- A pair of these holds a cross rod that supports the rear of three plastic tubes over a shaking deck.
- Datum: an M3 clamp stud that stands out of the deck's side edge. A hexagonal hand knob on it, 14.5 mm across flats, presses a 9 mm washer, 0.8 mm thick, against the part.
- The rod's centre must set anywhere from 11 to 51 mm above the stud, and the part must also swing about the stud.
- The rod butts against the part's inner face and is held by an M3 cap screw through it.
- Stud length leaves at most 6 mm for the part's thickness.
- Load: 4 N down on each, shaken fore and aft at 50 Hz.
- 1,000 a year.

Height and swing can share one clamp if the part is a flat strip with a long slot. Slackening the knob frees both movements, and tightening it locks both.

The slot is 4 mm wide on a 3 mm stud, with end centres 46 mm apart. The rod's hole, 3.4 mm, is 10 mm beyond the upper of those centres. The slot therefore lets the rod rise to 56 mm above the stud and sink to 10 mm. With a cap screw in the rod, the knob would not: its corners reach 8.4 mm from the stud, and the cap screw's head 2.75 mm from the rod's centre, so they would meet below 11.1 mm and miss the lowest 0.1 mm of the range asked for. The rod's hole therefore has a 90° countersink, 6.3 mm across and 1.45 mm deep, in the outer face. The rod's designer is asked to change the cap screw for a countersunk M3 screw, 8 mm long with its head, which reaches 5 mm into the rod. The head sinks into the part, and the knob, which its washer holds 0.8 mm off the face, passes over it.

The strip is 10 mm wide, which leaves 3 mm on each side of the slot, and the 9 mm washer bears on both sides. Overall it is 65 mm long and 3 mm thick.

It is laser-cut from 7075-T6 sheet in one pass, with no bend, and then countersunk. Corners of 1.5 mm radius and tumbling make it safe to handle.

The model, in build123d:

```python
"""Upright, lying flat. x runs up it from the clamp stud, with the rod at its highest; z = 0 is the inner face."""

from build123d import *

CLEAR = {3: 3.4, 4: 4.5, 6: 6.6}  # clearance holes by thread
LINK_W, LINK_T, LINK_R, LINK_SLOT, LINK_END = 10, 3, 1.5, 4, 4
REAR_RISE, REAR_SLOT, REAR_DROP = 56, (0, 46), 5
ROD_SINK = 6.3  # sinks the rod's M3 screw, so that the knob passes over it
rise = REAR_RISE
slot = REAR_SLOT
drop = REAR_DROP

with BuildPart() as link:
    with BuildSketch():
        with Locations((-drop, 0)):
            RectangleRounded(drop + rise + LINK_END, LINK_W, LINK_R, align=(Align.MIN, Align.CENTER))
        with Locations((sum(slot) / 2, 0)):
            SlotCenterToCenter(slot[1] - slot[0], LINK_SLOT, mode=Mode.SUBTRACT)
    extrude(amount=LINK_T)
    with Locations((rise, 0, LINK_T)):  # from the outer face
        CounterSinkHole(CLEAR[3] / 2, ROD_SINK / 2, counter_sink_angle=90)

result = link.part
```
